Two motor leads run from a robot's cable chamber through a window in the wall to a motor behind it. They need holding on the way. The datum is the point midway between two M4 threads, on their seat.

- The threads are 14 mm apart, parallel to the window's edge. Each is in a boss of 11 mm diameter, whose top is the seat and stands 4.8 mm proud of the wall.
- That edge is 10 mm from the datum, and the window is 70 mm long.
- The leads must be tied about 20 mm and 55 mm below the seat, on the window's side.
- Ties must not slip off the end, and no edge may cut them.
- A tug on the leads at the far tie can reach 30 N.
- The chamber is closed and dry, but the arm shakes in use.
- 400 a year.

A bent strip reaches through the window from the seat outside it, so I laser-cut it from 2.5 mm S235 and bend it once, with a 2.5 mm inner radius.

The foot is 26 mm wide with two 4.5 mm holes. The tongue starts 11.5 mm from the line of the holes and so passes the window's edge with 1.5 mm to spare. It ends 65.5 mm below the seat, beyond the far tie.

The tongue is 12 mm wide, and its last 4 mm widen to 18 mm, which keeps a tie from slipping off. At 30 N on a 55 mm lever the strip sees 1,650 / 12.5 = 132 MPa, under its yield of 235.

Tumbling rounds the cut edges for the ties and leads. Zinc plating follows.

The part in OpenSCAD (millimetres):

```openscad
// Long tie angle, drawn upside down.
//
// The origin is on the foot's outer face, 2.5 above the datum on the seat; x points towards the window, and z down through it.

$fn = 96;
eps = 0.01;

CLEARANCE = 4.5;  // M4

TIE_T = 2.5;
TIE_W = 12;
TIE_PITCH = 14;
TIE_FOOT = 14;
TIE_BAR = 48;
LONG_RISE = 68;  // from the foot's outer face to the end of the tongue
TIE_HOLES = [for (side = [1, -1]) [0, side * TIE_PITCH / 2]];

rise = LONG_RISE;

bend = TIE_FOOT - 2 * TIE_T;
outside = 2 * TIE_T;
length = TIE_FOOT + rise;

function unit(v) = v / norm(v);
function flat(p) = [p[0], p[1]];

// The arc that rounds the square corner b, between its neighbours a and c.
function rounded(a, b, c, r) =
    let (u = unit(a - b), v = unit(c - b), steps = $fn / 4)
    [for (i = [0:steps])
        let (t = 90 * i / steps)
        b + r * (u + v) - r * (v * cos(t) + u * sin(t))];

// A polygon with square corners; the third number rounds each corner.
module figure(points) {
    n = len(points);
    polygon([
        for (i = [0:n - 1])
            each rounded(
                flat(points[(i + n - 1) % n]),
                flat(points[i]),
                flat(points[(i + 1) % n]),
                points[i][2]
            )
    ]);
}

// A foot with two holes, and a tongue whose head keeps the cable tie on.
module tie_blank(length) {
    side = [
        [length, 9, 1.5],
        [length - 4, 9, 1],
        [length - 4, TIE_W / 2, 1],
        [6, TIE_W / 2, 2],
        [6, 13, 3],
        [-7, 13, 3]
    ];
    other = [
        for (i = [len(side) - 1:-1:0])
            [side[i][0], -side[i][1], side[i][2]]
    ];
    difference() {
        figure(concat(side, other));
        for (p = TIE_HOLES)
            translate(p) circle(d = CLEARANCE);
    }
}

// A square bend of the sheet that starts at x, with an inner radius of one thickness.
module bent_up(x, width, thickness) {
    translate([x, 0, 2 * thickness])
        rotate([90, 0, 0])
            linear_extrude(width, center = true) {
                intersection() {
                    difference() {
                        circle(2 * thickness);
                        circle(thickness);
                    }
                    translate([0, -2 * thickness]) square(2 * thickness);
                }
                // short tails that run into the foot and the tongue
                translate([-eps, -2 * thickness]) square([eps, thickness]);
                translate([thickness, 0]) square([thickness, eps]);
            }
}

union() {
    // foot
    linear_extrude(TIE_T)
        difference() {
            tie_blank(TIE_BAR);
            translate([bend + 40, 0]) square([80, 40], center = true);
        }

    bent_up(bend, TIE_W, TIE_T);

    // tongue
    translate([TIE_FOOT, 0, -TIE_FOOT])
        rotate([0, -90, 0])
            linear_extrude(TIE_T)
                difference() {
                    tie_blank(length);
                    translate([TIE_FOOT + outside - 40, 0]) square([80, 40], center = true);
                }
}
```
